The rim of a nitriding retort is cooled by a ring-shaped water room round its 616 mm tube, and this part closes that room on the outside. It joins a floor ring 700 mm across and, 33 mm higher, the underside of a 710 mm flange; two 14 mm gas pipes at 2° and 162° and a 14 mm water spigot at 126° pass through it, all centred 16 mm above the floor ring. The water is at 2 bar, and nine clamps, at 22° and every 40° from there, each pull upward with 2.5 kN at 392 mm from the axis, on pairs of 10 mm lugs, 26 mm apart, that this part must hold; 30 are needed a year.

This is a low hoop between two rings, so I cut a strip of 304 plate, roll it to 700 mm outside and weld its one seam. The wall meets only water and shop air, as the gas stays in its pipes, so 304 is enough.

The wall is 5 mm thick. Water pressure asks for little: 0.2 x 345 / 5 = 14 MPa. The thickness serves the welded clamp lugs. Each clamp pulls 42 mm outside the wall, a moment of 2500 x 42 = 105 N·m on its pair of lugs. The wall is only 33 mm high, so the floor ring and flange back it up close to both ends of each lug.

At 690 mm inside, it leaves a water room 37 mm wide. The three 14 mm holes are drilled after rolling, so they stay round. They leave 9 mm of metal below and 10 mm above for the pipes' welds.

The part in CadQuery (millimetres):

```python
"""Jacket wall. Heights are measured from the shop floor, so the top of the floor ring lies at z = 1700."""

import cadquery as cq

DECK_Z = 1690
FLANGE_Z = 1733
JACKET_R, JACKET_T, JACKET_FLOOR_T = 350, 5, 10
JACKET_Z = DECK_Z + JACKET_FLOOR_T
JACKET_AZ = 122
WATER_SPREAD = 4
PORT_Z = 1716
TUBE_D = 14
GAS_AZ = 162
NITROGEN_AZ = 2
GAS_AZS = (GAS_AZ, NITROGEN_AZ)

GAS_PORTS = [(az, PORT_Z, TUBE_D) for az in GAS_AZS]
JACKET_PORTS = [*GAS_PORTS, (JACKET_AZ + WATER_SPREAD, PORT_Z, TUBE_D)]


def rolled_wall(r, t, z0, z1, holes):
    """A sheet rolled to the outside radius r, with ports (azimuth, z, d) that are cut after rolling."""
    wall = cq.Workplane("XY", origin=(0, 0, z0)).circle(r).circle(r - t).extrude(z1 - z0)
    for az, z, d in holes:
        port = (
            cq.Workplane("YZ", origin=(r / 2, 0, z))
            .circle(d / 2)
            .extrude(r)
            .rotate((0, 0, 0), (0, 0, 1), az)
        )
        wall = wall.cut(port)
    return wall


result = rolled_wall(JACKET_R, JACKET_T, JACKET_Z, FLANGE_Z, JACKET_PORTS)
```
